Needed: the back half of a sealed vehicle lamp, 20,000 a year. All positions are from the centre of its joint with the lens, z towards the lens.

- Lens: polycarbonate skirt, outline 256.5 × 32.5 mm, corners 4 mm, wall 2.3 mm. The joint is permanent and watertight.
- Circuit board: its back lies at z = 5. Three 2.2 × 6.5 mm screws pass through its 1.6 mm thickness at x = -117, 0 and 117, y = 0.
- Mounting wall: 3 mm thick, front face at z = -7.5. Screws of 3.5 × 13 mm come through it from behind at x = -108, 12 and 86, y = 0.
- Cable grommet at (-12, 4.5): needs a 10 mm hole in a 2.5 mm wall.
- A 10 mm adhesive vent disc needs a flat seat outside, shielded by the mounting wall.
- A 250 N push on the lens passes through this part to the wall.
- -30 to +65 °C, IP66.

Because the lens is polycarbonate, I mould the body in black polycarbonate too, so that the two weld ultrasonically. A 0.5 mm ridge round the edge melts into the lens's skirt. A lip 3 mm high, with 0.2 mm of play, locates the lens and traps the melt.

The tray is 2.5 mm thick, as the grommet needs. Five feet, each 1.8 × 24 mm, and three bosses stand on the mounting wall and carry the push. If one foot took it all, it would see 250 / (1.8 × 24) = 5.8 MPa. The feet stop more than 3 mm short of the long edges, where the welding horn bears.

The bosses are 7.5 mm across and run on inside to z = 5, where their closed ends also support the board. Their pilot holes are 11 mm deep for 10 mm of screw, so no screw opens a leak. The vent covers a 2.5 mm hole, 5 mm in front of the wall.

The part in FreeCAD (millimetres):

```python
"""Lamp body."""

from math import radians, tan

import FreeCAD as App
import Part
from FreeCAD import Vector

INSIDE_ROUND = 0.7
WELL_BACK = 56.5
WEB_DRAFT = 0.5
WELD_Y = 49  # the joint with the lens, on the same scale as WELL_BACK, the mounting wall's front face
LENS_WIDTH = 256.5
LENS_HEIGHT = 32.5
LENS_CORNER = 4
LENS_DRAFT = 1.5
UNIT_WALL, BODY_WALL, BODY_DRAFT = 2.3, 2.5, 1
WELD_RIB = 0.5  # the 90 degree energy director, drawn as moulded: it melts down into the lens's skirt
LIP, LIP_HEIGHT, LIP_PLAY = 1.5, 3, 0.2  # locates the lens and traps the melt
BOSS, BOSS_PILOT, BOSS_DEPTH, BOSSES = 7.5, 3, 11, [(-108, 0), (12, 0), (86, 0)]  # uneven, so that the unit fits one way only
FOOT, FEET, FOOT_PITCH = (1.8, 24), 5, 60  # ribs that take a push on the lens straight to the mounting wall, and leave the edge free for the horn
POST, POST_PILOT, POST_DEPTH, POST_PITCH = 5, 1.85, 5.6, 117
BOARD_Z = 5
LEAD_AT = (-12, 4.5)
GROMMET_HOLE = 10
VENT_AT = (36, 5)
VENT_HOLE = 2.5
POSTS = [(n * POST_PITCH, 0) for n in (-1, 0, 1)]


def slope(angle):
    return tan(radians(angle))


def rounded_rectangle(length, width, radius, z):
    x, y = length / 2 - radius, width / 2 - radius
    arcs = [
        Part.makeCircle(radius, Vector(cx, cy, z), Vector(0, 0, 1), start, start + 90)
        for cx, cy, start in ((x, y, 0), (-x, y, 90), (-x, -y, 180), (x, -y, 270))
    ]
    edges = []
    for arc, following in zip(arcs, arcs[1:] + arcs[:1]):
        edges += [arc, Part.makeLine(arc.Vertexes[-1].Point, following.Vertexes[0].Point)]
    return Part.Wire(edges)


def drafted_block(length, width, radius, height, draft):
    """A block with rounded corners from z = 0 to the height, narrower there if the draft is positive."""
    inset = abs(height) * slope(draft)
    start = rounded_rectangle(length, width, radius, 0)
    end = rounded_rectangle(length - 2 * inset, width - 2 * inset, radius - inset, height)
    return Part.makeLoft([start, end], True, True)


def unit_block(inset, height, draft):
    """A block on the outline that lens and body share at the weld."""
    return drafted_block(
        LENS_WIDTH - 2 * inset, LENS_HEIGHT - 2 * inset, max(LENS_CORNER - inset, 0.5), height, draft
    )


def pilot(d, depth):
    """A drafted pilot hole with a lead-in, down from z = 0."""
    hole = Part.makeCone(d / 2 - depth * slope(WEB_DRAFT), d / 2, depth - 0.5, Vector(0, 0, -depth))
    lead_in = Part.makeCone(d / 2, 0.6 * d, 0.5, Vector(0, 0, -0.5))
    return hole.fuse(lead_in)


boss_pilot, post_pilot = pilot(BOSS_PILOT, BOSS_DEPTH), pilot(POST_PILOT, POST_DEPTH)
body = unit_block(0, -BODY_WALL, BODY_DRAFT)

# lip inside the lens's skirt
lip = unit_block(UNIT_WALL + LIP_PLAY, LIP_HEIGHT, LENS_DRAFT)
lip_inside = unit_block(UNIT_WALL + LIP_PLAY + LIP, LIP_HEIGHT, -LENS_DRAFT)
parts = [lip.cut(lip_inside)]

# weld rib
rib_outside = unit_block(UNIT_WALL / 2 - WELD_RIB, WELD_RIB, 45)
rib_inside = unit_block(UNIT_WALL / 2 + WELD_RIB, WELD_RIB, -45)
parts.append(rib_outside.cut(rib_inside))

# the board lies on its posts and on the closed ends of the bosses
for places, d in ((POSTS, POST), (BOSSES, BOSS)):
    for x, y in places:
        parts.append(Part.makeCone(d / 2 + BOARD_Z * slope(BODY_DRAFT), d / 2, BOARD_Z, Vector(x, y, 0)))

# bosses and feet stand on the mounting wall
feet_z = WELD_Y - WELL_BACK
foot_height = WELL_BACK - WELD_Y - BODY_WALL
foot = drafted_block(FOOT[0], FOOT[1], INSIDE_ROUND, foot_height, -BODY_DRAFT)
for x, y in BOSSES:
    parts.append(
        Part.makeCone(BOSS / 2, BOSS / 2 + foot_height * slope(BODY_DRAFT), foot_height, Vector(x, y, feet_z))
    )
for n in range(FEET):
    parts.append(foot.translated(Vector((n - (FEET - 1) / 2) * FOOT_PITCH, 0, feet_z)))
body = body.multiFuse(parts).removeSplitter()
back = max(body.Faces, key=lambda face: face.Area)
roots = [wire for wire in back.Wires if not wire.isSame(back.OuterWire)]
body = body.makeFillet(INSIDE_ROUND, [edge for root in roots for edge in root.Edges])

boss_pilot = boss_pilot.rotated(Vector(0, 0, 0), Vector(1, 0, 0), 180)
for x, y in BOSSES:
    body = body.cut(boss_pilot.translated(Vector(x, y, feet_z)))
for x, y in POSTS:
    body = body.cut(post_pilot.translated(Vector(x, y, BOARD_Z)))
for (x, y), d in ((LEAD_AT, GROMMET_HOLE), (VENT_AT, VENT_HOLE)):
    body = body.cut(Part.makeCylinder(d / 2, 2 * BOARD_Z, Vector(x, y, -BOARD_Z)))

result = body
Part.show(result)
```
